Two of these parts sit end to end on a motor shaft, fill a length of 90 mm, and each carries a ring of eight magnets and leads their flux. The shaft's seat is 36.06 mm across and has one straight key, 8 mm wide, whose top lies 21 mm from the axis; the magnets are 44.4 mm long and 25.3 mm wide, narrowing to 24.3 mm at the inner face, which has a radius of 34.55 mm and is bonded on. The second ring of magnets must stand 7.5 degrees round from the first to reduce cogging, each part passes on 21 N m at peak and turns at 3,000 rpm, and 6,000 are needed a year.

The offset between the rings could be had with two different parts or two keyways. One part is enough if its keyway lies 3.75 degrees from the middle of a pole: the second core goes on turned over, and the two errors add up to 7.5 degrees.

The shape is the same along its whole 45 mm, so it is pressed from powder with its keyway and sintered. Only the bore is machined, to 36 mm, for a shrink fit of 0.06 mm. The keyway reaches 21.3 mm from the axis, clear of the key's top, and leaves 13 mm of steel below the magnets.

The outside is 69 mm, which gives the glue 0.05 mm. Eight ribs, 2 mm wide and 1 mm high, place the magnets. Solid steel has more eddy loss than a laminated stack; that is accepted for the simpler part.

CAD program (build123d, mm):

```python
"""Rotor core. Carries one row of magnets between its ribs"""

from build123d import *

HOUSING_L = 90
LEAD_IN = 0.5  # at both ends of the bore
SEAT_D = 36
POLES, ROWS, ROW_OFFSET, CORE_D, CORE_RIB = 8, 2, 7.5, 69, (2, 1)
CORE_L = HOUSING_L / ROWS
CORE_KEYWAY = (8.1, 21.3)


def level(z):
    return Plane.XY.offset(z)


def half_section(points):
    """A section to revolve, from (diameter, z) or (diameter, z, corner radius)."""
    with BuildSketch() as s:
        Polygon(*[(p[0] / 2, p[1]) for p in points], align=None)
        for d, z, r in (p for p in points if len(p) == 3):
            fillet(s.vertices().sort_by_distance((d / 2, z, 0))[0], r)
    return Plane.XZ * s.sketch


def spin(points, mode=Mode.ADD):
    revolve(half_section(points), Axis.Z, mode=mode)


def rounded(size, radius, at=(0, 0)):
    with BuildSketch() as s:
        with Locations(at):
            RectangleRounded(size[0], size[1], radius)
    return s.sketch


def pull(sketch, z0, z1, lean=0, mode=Mode.ADD):
    """Extrudes a sketch from z0 to z1; it narrows on the way by lean, the draft in degrees."""
    start = Plane((0, 0, z0), z_dir=(0, 0, z1 - z0))
    solids = [Solid.extrude(level(z0) * f, Vector(0, 0, z1 - z0)) for f in sketch.faces()]
    add([s.draft(s.faces() - s.faces().filter_by(Plane.XY), start, lean) for s in solids] if lean else solids, mode=mode)


def cut(sketch, z0, z1, lean=0):
    pull(sketch, z0, z1, lean, Mode.SUBTRACT)


def core_outline():
    with BuildSketch() as s:
        Circle(CORE_D / 2)
        with PolarLocations(CORE_D / 2, POLES, 180 / POLES):
            Rectangle(2 * CORE_RIB[1], CORE_RIB[0])
    return s.sketch


def core_keyway():
    wide, reach = CORE_KEYWAY
    return Rot(0, 0, ROW_OFFSET / 2) * rounded((wide, wide), 0.6, (0, reach - wide / 2))


CORE_BORE = [(SEAT_D + 2 * LEAD_IN, CORE_L), (SEAT_D, CORE_L - LEAD_IN), (SEAT_D, LEAD_IN), (SEAT_D + 2 * LEAD_IN, 0)]

with BuildPart() as p:
    extrude(core_outline(), CORE_L)
    spin([(0, CORE_L), *CORE_BORE, (0, 0)], Mode.SUBTRACT)
    cut(core_keyway(), 0, CORE_L)

result = p.part
```
